Three level plates in the base of an indoor robot lie 75 mm apart, face to face, and this part spaces them and ties them together near their corners, in a pattern of 222 x 160 mm. The lower two plates are 3 mm thick with 6.6 mm holes, and the top one is 6 mm thick and countersunk for M6; at the middle plate the upper support stands directly over the lower one, on the same hole. Weight above and a hand pushing at the robot's top put up to 120 N of tension or compression on each, and 900 a year are needed.

Strength hardly matters here: 120 N on about 140 mm² of threaded section is under 1 MPa. The thread sets the size. Hexagon bar of 14 mm across flats leaves 4 mm of wall round an M6 thread at its thinnest, and the flats take a spanner while the screws are tightened.

The bar is sawn to 75 mm, then drilled and tapped M6, 15 mm deep, from both ends. With a thread in each end, a headless stud through the middle plate can join an upper pillar to the support below it. Both storeys have the same height, so one length serves everywhere and can't be mixed up. The two sawn ends must be square and the lengths alike, because they set the plates parallel.

The model, in build123d:

```python
"""Pillar."""

from collections import namedtuple
from build123d import *

UP = (0, 0, 1)
DOWN = (0, 0, -1)
PITCH = {3: 0.5, 4: 0.7, 5: 0.8, 6: 1, 8: 1.25}  # ISO metric coarse
CLEARANCE = {3: 3.4, 4: 4.5, 5: 5.5, 6: 6.6, 8: 9}  # ISO 273 medium
PILLAR_FLATS = 14
PILLAR_L = 75


def facing(way, points):
    """Places whose z axis looks along way: a hole or a screw runs the other way."""
    return [Plane(point, z_dir=way).location for point in points]


Holes = namedtuple("Holes", "kind d places depth blind", defaults=[False])


def drill_size(holes):
    """Diameter of the drill, and the depth of its full diameter."""
    if holes.kind == "tapped":
        return holes.d - PITCH[holes.d], holes.depth + 3 * PITCH[holes.d] * holes.blind
    if holes.kind == "reamed":
        return round(holes.d - (0.2 if holes.d < 13 else 0.5), 1), holes.depth + holes.blind
    return CLEARANCE[holes.d] if holes.kind == "countersunk" else holes.d, holes.depth


def cut_holes(table):
    """Cuts plain, reamed, tapped and countersunk (ISO 10642) holes into the part being built."""
    for holes in table:
        drill, depth = drill_size(holes)
        r = drill / 2 if holes.kind == "countersunk" else holes.d / 2
        mouth = [(1.12 * holes.d, 0.3), (1.12 * holes.d, 0), (r, r - 1.12 * holes.d)] if holes.kind == "countersunk" else [(r, 0.3)]
        end = [(drill / 2, -holes.depth), (drill / 2, -depth), (0, -depth - 0.3 * drill)] if holes.blind else [(0, -holes.depth)]
        tool = turned(dict.fromkeys([(0, 0.3), *mouth, (r, -holes.depth), *end]))
        with Locations(*holes.places):
            add(tool, mode=Mode.SUBTRACT)


def turned(profile):
    """A body of revolution about z through (radius, z) points."""
    with BuildPart() as body:
        with BuildSketch(Plane.XZ):
            with BuildLine():
                Polyline(*profile, close=True)
            make_face()
        revolve(axis=Axis.Z)
    return body.part


PILLAR_HOLES = [Holes("tapped", 6, facing(DOWN, [(0, 0, 0)]) + facing(UP, [(0, 0, PILLAR_L)]), 15, True)]

with BuildPart() as pillar:
    with BuildSketch():
        RegularPolygon(PILLAR_FLATS / 2, 6, major_radius=False)
    extrude(amount=PILLAR_L)
    cut_holes(PILLAR_HOLES)

result = pillar.part
```
